Cross members tie the two rails of a chair's seat frame together and hold up the plastic seat between them. The rails are parallel steel tubes, 22 mm in diameter and 356 mm apart between axes. The seat's ribs bear on the member's top, 10 mm above the plane of the rails' axes, and leave it about 18 mm fore and aft. The worst-loaded member carries 1,800 N, spread over the middle 200 mm. It is welded in place and then goes through wet pretreatment and powder coating with the frame. Three are used in each chair, so 300,000 a year.

Treated as simply supported between the rails, the member sees 900 N × 117 mm = 105 N·m. Rectangular S355 tube, 15 × 20 × 1 mm and standing on edge, sees 307 MPa, under the 355 MPa yield. Laid flat it would see 360 MPa. Its height also puts the top face 10 mm above the rails' axes, where the ribs need it.

Each piece is sawn 343 mm long, and both ends are coped with a hole saw to the rail's 22 mm diameter, so the weld follows a close joint. The saw cut stops 6.5 mm short of each rail's axis, which avoids long thin points on the cope.

Welding closes both ends. Holes of 4 mm through the top and bottom walls, 150 mm either side of the middle, let out hot gas and later the pretreatment liquid.

CAD program (CadQuery, mm):

```python
"""Brace."""

import cadquery as cq

TUBE = 22
DRAIN = 4
BRACE_W, BRACE_H, BRACE_WALL, BRACE_CORNER = 15, 20, 1, 2  # rectangular tube on edge
COPE_CUT, VENT_Y = 6.5, 150  # a brace is sawn COPE_CUT short of each rail's axis
WALL = 2.5
SEAT_Y = 192.5
RAIL_PLAY = 1
RAIL_Y = SEAT_Y - WALL - RAIL_PLAY - TUBE / 2

length = 2 * (RAIL_Y - COPE_CUT)
bore = (
    cq.Workplane("XY")
    .box(BRACE_W - 2 * BRACE_WALL, length, BRACE_H - 2 * BRACE_WALL)
    .edges("|Y")
    .fillet(BRACE_CORNER - BRACE_WALL)
)
rails = (
    cq.Workplane("YZ")
    .pushPoints([(-RAIL_Y, 0), (RAIL_Y, 0)])
    .circle(TUBE / 2)
    .extrude(BRACE_W, both=True)
)
vents = (
    cq.Workplane("XY")
    .pushPoints([(0, -VENT_Y), (0, VENT_Y)])
    .circle(DRAIN / 2)
    .extrude(BRACE_H, both=True)
)

brace = (
    cq.Workplane("XY")
    .box(BRACE_W, length, BRACE_H)
    .edges("|Y")
    .fillet(BRACE_CORNER)
    .cut(bore)
    .cut(rails)
    .cut(vents)
)

result = brace
```
